The tether of a colon robot ends in a plug for the control box. This housing joins the plug, the leads and a pull cord, and gives the operator something to pull when the robot has stalled.

- Plug: 18.3 x 4.9 x 7 mm, its corners rounded to a radius of 0.5 mm. It is potted in for half its length, and the other half must stand free.
- Leads from the opposite end: four of 0.9 mm, two of 1.1, one of 1.4, two of 0.4, and four sensor wires through one hole of 1.05. They lie in a group 8.1 mm wide.
- Pull cord: 0.5 mm, with a crimped stop 1.5 mm in diameter and 1.6 mm long inside the housing. It is cut 20 mm shorter than the leads and stretches 4 mm under 20 N, so they stay slack.
- A camera circuit board, 16 x 4.5 x 1.8 mm, goes under the leads and is potted too. It gives off about 0.4 W.
- Two fingers pull with 20 N, and the cord must take all of it.
- It stays outside the patient. Ten a year.

The hood is a box, 21.5 x 8 x 10.5 mm, with a pocket open toward the plug. The pocket is 0.3 mm larger than the plug on every side, for epoxy, and 9 mm deep. At the rounded corners 0.1 mm is left. The plug fills the last 3.5 mm, and the board and the leads lie in the 5.5 mm behind it.

The floor is 1.5 mm thick and has one hole for each lead, one for the sensor wires and one for the cord, which keeps the resin in while it cures. The cord's stop bears on the inside of the floor with 20 / 1.5 = 13 MPa.

At the mouth the box widens to 30 mm. These wings stand out 4.25 mm on each side and are 3.5 mm thick, so two fingers can hook behind them. At 10 N each they bend with little more than 1 MPa.

ABS bonds to the potting and is easy to mill. A mould wouldn't pay for ten a year.

The part in OpenSCAD (millimetres):

```openscad
// Plug hood. Along y from its floor, on which the pull cord's stop bears. Two fingers behind its wings draw a stalled robot out.

$fn = 96;
eps = 0.01;

PLAY = 0.05;
POCKET_R = 1.25;
PLUG_W = 18.3;
PLUG_H = 4.9;
PLUG_GAP = 0.3;
HOOD_W = 21.5;
HOOD_H = 8;
HOOD_L = 10.5;
HOOD_R = 2.5;
HOOD_FLOOR = 1.5;
WINGS_W = 30;
WINGS_T = 3.5;
HOOD_LANES_Z = -0.3;
SENSOR_HOLE = [-1.55, 1.3];  // its four wires share one hole
SENSOR_HOLE_D = 1.05;
LANES = [  // each lead: x and z in the tether's anchor in the robot, whose holes the hood repeats 0.3 lower; diameter
    [[-2.5, 2.4], 0.9],   // right motor +
    [[-3.5, 1.2], 1.1],   // right encoder
    [[-2.5, 0], 0.9],     // right motor -
    [[2.5, 2.4], 0.9],    // left motor +
    [[3.5, 1.2], 1.1],    // left encoder
    [[2.5, 0], 0.9],      // left motor -
    [[0.8, 0.15], 1.4],   // camera
    [[1.85, 1.25], 0.4],  // lamp +
    [[-1.3, -0.2], 0.4],  // lamp -
    [[0, 2.1], 0.5],      // pull cord
];
ANCHOR_HOLES = concat([[SENSOR_HOLE, SENSOR_HOLE_D]], [for (lane = LANES) [lane[0], lane[1] + PLAY]]);
HOOD_HOLES = [for (hole = ANCHOR_HOLES) [hole[0] + [0, HOOD_LANES_Z], hole[1]]];

// The cross-section at y; it looks toward -y, where the robot is.
module station(y) {
    translate([0, y, 0]) rotate([90, 0, 0]) children();
}

module rounded_rectangle(w, h, r) {
    offset(r = r) square([w - 2 * r, h - 2 * r], center = true);
}

// The hood's body, its wings and its pocket.
module body() {
    rounded_rectangle(HOOD_W, HOOD_H, HOOD_R);
}

module wings() {
    rounded_rectangle(WINGS_W, HOOD_H, HOOD_R);
}

module pocket() {
    rounded_rectangle(PLUG_W + 2 * PLUG_GAP, PLUG_H + 2 * PLUG_GAP, POCKET_R);
}

difference() {
    union() {
        station(HOOD_L) linear_extrude(HOOD_L) body();
        station(HOOD_L) linear_extrude(WINGS_T) wings();
    }
    station(HOOD_L + eps) linear_extrude(HOOD_L - HOOD_FLOOR + eps) pocket();
    station(HOOD_FLOOR + eps) linear_extrude(HOOD_FLOOR + 2 * eps)
        for (hole = HOOD_HOLES)
            translate(hole[0]) circle(d = hole[1]);
}
```
